The rear wheels of a toy tank spin freely on a steel axle. The axle itself lies loose in 2.2 mm holes in two brackets between the wheels, and only what sits on its ends keeps it from sliding out. Something must keep each wheel on and cover the axle's end.

- Axle: 2 mm across, knurled over its last 3 mm, ending 3.5 mm outside the wheel's hub.
- Hub: 6 mm across, with a 2.2 mm bore. It needs 0.2 to 0.3 mm of room at this end, without anyone measuring it.
- The track's outer edge is 8.5 mm beyond the hub's face. Stay inside it.
- The wheel pushes outward with up to 3 N if the tank is lifted by it.
- An eight-year-old must fit it with a thumb.
- 100,000 a year.

End play that nobody has to measure calls for a stop inside the piece. The collar is a blind cap with a bore 3.25 mm deep. Pushed on until the axle meets its floor, it stands 0.25 mm off the hub when the axle is centred. The axle can slide, so its far end must be held while the thumb pushes.

The 1.9 mm bore is 0.1 mm tight on the axle. LDPE is soft enough for a thumb to stretch it over the knurl, which then bites. A hard plastic would need more force and could split. The hold against 3 N is to be tested, at both ends: the loose axle passes the pull on to the far collar.

At 5.2 mm across it overlaps the hub's bore well. It is 4.5 mm long, which leaves 1.25 mm of floor over the steel end and keeps it inside the track's edge. A 0.3 mm chamfer at the mouth helps it start. The mould is a plain open-and-shut one with a single pin.

The model, in CadQuery:

```python
"""Collar. A soft blind cap: a thumb pushes it on until the axle's end meets its floor, which sets the idlers' end play."""

import math
import cadquery as cq

FINE_DRAFT = 0.6  # degrees on bosses and boxes
TRACK_Y = 50
AXLE_L = 113
COLLAR_D, COLLAR_L, COLLAR_BORE = 5.2, 4.5, 1.9
HUB_OUT, END_PLAY = 3, 0.25  # a hub's outer end from the wheel's middle, and the room at each end of an idler's hub


def lean(height, degrees=FINE_DRAFT):
    return abs(height) * math.tan(math.radians(degrees))


COLLAR_Y = TRACK_Y + HUB_OUT + END_PLAY

collar = (
    cq.Workplane(obj=cq.Solid.makeCone(COLLAR_D / 2, COLLAR_D / 2 - lean(COLLAR_L), COLLAR_L))
    .faces(">Z")
    .edges()
    .chamfer(0.3)
    .faces("<Z")
    .workplane(origin=(0, 0, 0))
    .hole(COLLAR_BORE, AXLE_L / 2 - COLLAR_Y)
    .faces("<Z")
    .edges(cq.selectors.RadiusNthSelector(0))
    .chamfer(0.3)
)

result = collar
```
